- The top of a rotary table: it holds a 200 mm wafer by suction, or up to 3 kg of screwed-on work.
- Datum: the rotation axis and the underside, which rests on three 0.5 mm levelling shims.
- Below: a plate with a 30 mm spigot that reaches 2.5 mm above the underside, and M6 threads, 12 mm deep, at 120° on a 164 mm circle. Suction, 0.7 bar below ambient, arrives through the middle; an O-ring on the spigot seals upward.
- Loading fork: two prongs, 22 mm wide and 5 mm thick, 39 mm each side of the axis, with tips 38 mm past it. They come in under the wafer and need about 3 mm of height to hand it over.
- The wafer must lie flat within 0.01 mm.
- A hand may press 100 N on the rim.
- Turns at up to 180°/s. 40 a year.

Flatness rules this part, so it is a solid 6061 disc, turned, with the wafer's face fine-turned last. The finish is black anodised.

At 195 mm across, it leaves the wafer 2.5 mm of overhang. It is 16 mm thick: the fork's slots take 8 mm and leave 8 mm below them. Each slot is 26 mm wide, for 2 mm beside a prong, and ends 43 mm past the axis. A prong of 5 mm has 3 mm to spare in height.

A 30 mm recess, 3 mm deep, centres the disc on the spigot and gives the O-ring a face to seal on. The 12 mm hole above it pulls with 113 mm² × 0.07 N/mm² = 8 N, plenty for a wafer.

The three M6 heads are sunk 10 mm, and each pulls straight through its shim, so levelling doesn't bend the disc. Heavier work is screwed into three M6 threads on a 140 mm circle.

CAD program (CadQuery, mm):

```python
"""Chuck."""

import cadquery as cq

CLEARANCE = {3: 3.4, 4: 4.5, 5: 5.5, 6: 6.6, 8: 9}
COUNTERBORE = {3: 6.5, 4: 8, 5: 9.5, 6: 11}
LEAD_IN = 0.5
SPIGOT_D = 30
SPIGOT_H = 3
CHUCK_D = 195
CHUCK_T = 16
CHUCK_BORE = 12
CHUCK_SCREWS, WORK_THREADS = 164, 140  # pitch circle diameters
SLOT_V, SLOT_END, SLOT_DEPTH = (26, 52), 43, 8

CHUCK_OUTSIDE = [(CHUCK_D - 2, CHUCK_T), (CHUCK_D, CHUCK_T - 1), (CHUCK_D, 0.5), (CHUCK_D - 1, 0)]
CHUCK_INSIDE = [(CHUCK_BORE, CHUCK_T), (CHUCK_BORE, SPIGOT_H), (SPIGOT_D, SPIGOT_H), (SPIGOT_D, LEAD_IN), (SPIGOT_D + 1, 0)]

part = (
    cq.Workplane("XZ")
    .polyline([(d / 2, z) for d, z in CHUCK_OUTSIDE + CHUCK_INSIDE[::-1]])
    .close()
    .revolve(360, (0, 0, 0), (0, 1, 0))
)

# for the transfer fork
slot = (
    cq.Workplane("XY")
    .box(CHUCK_D + SLOT_END, SLOT_V[1] - SLOT_V[0], SLOT_DEPTH, centered=False)
    .edges("|Z")
    .fillet(3.5)
    .translate((-CHUCK_D, SLOT_V[0], CHUCK_T - SLOT_DEPTH))
)
part = part.cut(slot).cut(slot.mirror("XZ"))

result = (
    part.copyWorkplane(cq.Workplane("XY", origin=(0, 0, CHUCK_T)))
    .polarArray(CHUCK_SCREWS / 2, 0, 360, 3)
    .cboreHole(CLEARANCE[6], COUNTERBORE[6], 10)
    .polarArray(WORK_THREADS / 2, 0, 360, 3)
    .hole(6)
)
```
